- Bearing at each end of the push rods in a small robotic hand.
- The rod's eye is plastic, 3.2 mm thick, with a reamed 3.7 mm hole, chamfered 0.3 mm at both ends. It swings on this part and must neither jam when the joint is tightened nor slip off.
- An M2 screw with a 4 mm head passes through and pulls the part against a metal face, on a servo horn or a lever.
- Worst rod force 70 N, with the servo stalled.
- No lubrication, dry rooms.
- 2,400 a year.

If the screw clamped the rod itself, the joint would lock. The bush takes the clamping force instead: its sleeve is 3.6 mm long against the 3.2 mm eye, so the rod keeps 0.4 mm of end play however tight the screw is.

The sleeve is 3.65 mm across, 0.05 less than the eye. Between the eye's chamfers 2.6 mm bear, so at 70 N the plastic sees 70 / (3.65 × 2.6) = 7 MPa.

The 4 mm screw head would overlap the 3.7 mm hole by only 0.15 mm a side. A flange 5 mm across and 0.4 thick holds the rod on properly.

Free-cutting brass runs well against plastic and suits 2,400 a year. Each bush is turned small end out, drilled 2.1 mm and parted off in one set-up, so bore and sleeve are concentric.

The part in build123d (millimetres):

```python
"""Pivot bush. A screw clamps it, and a rod turns on it under its flange."""

from build123d import *

ROD_HOLE, ROD_PLAY = 3.7, 0.05  # reamed; the play comes off the bush
BUSH, BUSH_BORE, BUSH_LENGTH, SLEEVE_CHAMFER = ROD_HOLE - ROD_PLAY, 2.1, 3.6, 0.15
BUSH_FLANGE = (5, 0.4)  # across and thick: it keeps the rod on
BUSH_OVERALL = BUSH_LENGTH + BUSH_FLANGE[1]
LOW = (Align.CENTER, Align.CENTER, Align.MIN)
Z = Vector(0, 0, 1)


def facing(point, way):
    """The place whose z axis points that way."""
    return Plane(Vector(point), z_dir=Vector(way)).location


def bore(mouth, way, diameter, depth, lead_in=0.0):
    """A flat-bottomed hole from its mouth inward."""
    with Locations(facing(mouth, way)):
        Cylinder(diameter / 2, depth, align=LOW, mode=Mode.SUBTRACT)
        if lead_in:
            Cone(diameter / 2 + lead_in, diameter / 2, lead_in, align=LOW, mode=Mode.SUBTRACT)


with BuildPart() as bush:
    Cylinder(BUSH / 2, BUSH_LENGTH, align=LOW)
    chamfer(bush.edges().group_by(Axis.Z)[0], SLEEVE_CHAMFER)
    with Locations((0, 0, BUSH_LENGTH)):
        Cylinder(BUSH_FLANGE[0] / 2, BUSH_FLANGE[1], align=LOW)
    bore((0, 0, 0), Z, BUSH_BORE, BUSH_OVERALL)

result = bush.part
```
